The left side plate of a camera quadcopter's nose carries a tilting flight camera and half of an action camera's mount. Coordinates are mm ahead of a nose block's rear face, then up from the bottom plate's top. M3 threads wait at (3.5, 6.3) and (3.5, 13) in the block, (72.5, 6.6) in a cross spacer, and (80.2, 25.7) and (87.5, 25.7) in the mount. Bottom plate (-3 to 0, front edge at 17.5) and deck (20 to 23.5, front edge at 19.5) have 3.2 mm wide slots from 4.4 to 11.6.

The flight camera pivots at (96, 2.2) and is clamped 16 mm from there, with stops at level and 45 degrees up. Its M2 x 6 screws first cross a 1.75 mm pad. A landing puts 8 N down at (83, 42.4). A cover limits the height to 23.5 behind 66, rising to 31.4 at 76. 500 a year.

I mill this plate from 3 mm 7075-T6, which fits the slots. Tabs 7 mm long locate it in both plates, and the shoulders beside them take the nose's weight, so the block's screws need not do it in shear alone. Reliefs in the corners let the shoulders seat.

The camera's clamp screw runs in an arc of 16 mm radius. I shorten the arc by the screw's clearance, so the screw itself meets the ends at 0 and 45 degrees. Round both camera screws the outer face is sunk by 0.8 mm. The screws then reach 2 mm into the camera; on the full thickness they would reach only 1.25.

The landing load is small: 8 N at 57 mm gives about 2 MPa in the strip above the openings. That allows four slanted openings and a shallow recess along the middle to save mass. The front rises only where the action camera's mount needs its two screws, and stays under the cover's limit behind.

The model, in CadQuery:

```python
"""Left cheek, drawn upside down: +X is ahead and -Y is up.

The nose block's rear face is at X = 110.5, the bottom plate's top at Y = -5, and the plate's outer face at Z = 3.
"""

import math
import cadquery as cq

PAD_T, BOTTOM_T, BAY_H, DECK_T = 2, 3, 20, 3.5
FLOOR_Z = PAD_T + BOTTOM_T
CEILING_Z = FLOOR_Z + BAY_H
DECK_Z = CEILING_Z + DECK_T
WAIST = [(23.5, 110), (30, 60), (47, 18), (47, -18), (28.5, -77)]  # half width, y
DECK_EDGE = [(15, 130), (19.5, 121), *WAIST, (22.8, -121.5)]
BOTTOM_EDGE = [(14.8, 128), (18, 122), *WAIST, (21.2, -138.5)]
M3_CLEAR = 3.2
M2_CLEAR = 2.2
RELIEF_R = 1.1
CHEEK_T = 3
CHEEK_RECESS = 0.8
CHEEK_TOP, CHEEK_BACK, CHEEK_TAB = 36.2, 110.5, (115, 122)
CHEEK_FRONT = [(190, 8.5), (198, 2.2), (208, 2.2), (215, 8.7), (215, 20.7), (200.5, CHEEK_TOP), (186.7, CHEEK_TOP), (177, DECK_Z - 0.2)]
CHEEK_PANEL = [(185, 24), (133, 24), (129, 21), (122, 20.5), (122, 10.5), (128, 7.2), (177.5, 11.3)]
CHEEK_DIMPLE = [(209.4, 4), (209.4, 14), (197, 13), (203, 4)]
CHEEK_SEAT = [(209.4, 16.2), (209.4, 23.5), (206.5, 26.2), (199, 25.2), (192.4, 20.8), (190.6, 14.8)]
CHEEK_LOUVRE, CHEEK_LOUVRE_PITCH, LOUVRES = [(154.5, 23), (151, 23), (156.5, 11.3), (160, 11.3)], 6.2, 4
CHEEK_SLIT = (211.9, 15, 2.2, 12)
MOUNT_SCREWS = [(198, 30.7), (190.7, 30.7)]
NOSE_SPACER, BLOCK_SCREWS = (183, 11.6), [(114, 11.3), (114, 18)]
CAMERA_PIVOT = (206.5, 7.2)
CAMERA_HOLES = 16
CAMERA_TILT = 45


def relieved(corners, radius=RELIEF_R):
    """Centres of the cutter's reliefs; a corner is x, y and the two signs of its open side."""
    return [(x + 0.65 * radius * i, y + 0.65 * radius * j) for x, y, i, j in corners]


CHEEK_SCREWS = [NOSE_SPACER, *BLOCK_SCREWS, *MOUNT_SCREWS]


def camera_slot():
    """The arc that the camera's clamp screw runs in; its ends are the stops."""
    short = math.degrees((M2_CLEAR - 2) / 2 / CAMERA_HOLES)
    start, end = 90 + short, 90 + CAMERA_TILT - short
    half = M2_CLEAR / 2

    def at(radius, angle, along=0):
        """A point on an arc about the pivot, moved along the arc's tangent."""
        a = math.radians(angle)
        return (
            CAMERA_PIVOT[0] + radius * math.cos(a) - along * math.sin(a),
            CAMERA_PIVOT[1] + radius * math.sin(a) + along * math.cos(a),
        )

    outer, inner, middle = CAMERA_HOLES + half, CAMERA_HOLES - half, (start + end) / 2
    return (
        cq.Workplane("XY")
        .moveTo(*at(outer, start))
        .threePointArc(at(outer, middle), at(outer, end))
        .threePointArc(at(CAMERA_HOLES, end, half), at(inner, end))
        .threePointArc(at(inner, middle), at(inner, start))
        .threePointArc(at(CAMERA_HOLES, start, -half), at(outer, start))
        .close()
        .extrude(CHEEK_T)
    )


def cheek_plate():
    (tab_back, tab_front), deck_end, floor_end = CHEEK_TAB, DECK_EDGE[0][1] + 0.2, BOTTOM_EDGE[0][1] + 0.2
    reliefs = relieved([(y, z, i, j) for z, j, end in ((CEILING_Z, 1, deck_end), (FLOOR_Z, -1, floor_end)) for y, i in ((tab_back, -1), (tab_front, 1), (end, -1))])
    plate = (
        cq.Workplane("XY")
        .polyline([*CHEEK_FRONT, (deck_end, DECK_Z - 0.2), (deck_end, CEILING_Z), (tab_front, CEILING_Z), (tab_front, DECK_Z - 0.2), (tab_back, DECK_Z - 0.2),
                   (tab_back, CEILING_Z), (CHEEK_BACK, CEILING_Z), (CHEEK_BACK, FLOOR_Z), (tab_back, FLOOR_Z), (tab_back, PAD_T), (tab_front, PAD_T),
                   (tab_front, FLOOR_Z), (floor_end, FLOOR_Z), (floor_end, PAD_T + 0.6)])
        .close()
        .extrude(CHEEK_T)
        .pushPoints(reliefs)
        .circle(RELIEF_R)
        .cutBlind(CHEEK_T)
        .pushPoints(CHEEK_SCREWS)
        .circle(M3_CLEAR / 2)
        .cutBlind(CHEEK_T)
        .pushPoints([CAMERA_PIVOT])
        .circle(M2_CLEAR / 2)
        .cutBlind(CHEEK_T)
        .pushPoints([CHEEK_SLIT[:2]])
        .slot2D(CHEEK_SLIT[3], CHEEK_SLIT[2], 90)
        .cutBlind(CHEEK_T)
        .cut(camera_slot())
    )
    louvre = cq.Workplane("XY").polyline(CHEEK_LOUVRE).close().extrude(CHEEK_T).edges("|Z").fillet(1.05)
    for k in range(LOUVRES):
        plate = plate.cut(louvre.translate((-k * CHEEK_LOUVRE_PITCH, 0, 0)))
    return plate


def make_right_cheek():
    cheek = cheek_plate()
    for recess in (CHEEK_PANEL, CHEEK_DIMPLE, CHEEK_SEAT):
        pocket = (
            cq.Workplane("XY", origin=(0, 0, CHEEK_T))
            .polyline(recess)
            .close()
            .extrude(-CHEEK_RECESS)
            .edges("|Z")
            .fillet(1.6)
        )
        cheek = cheek.cut(pocket)
    return cheek


result = make_right_cheek().mirror("XZ")
```
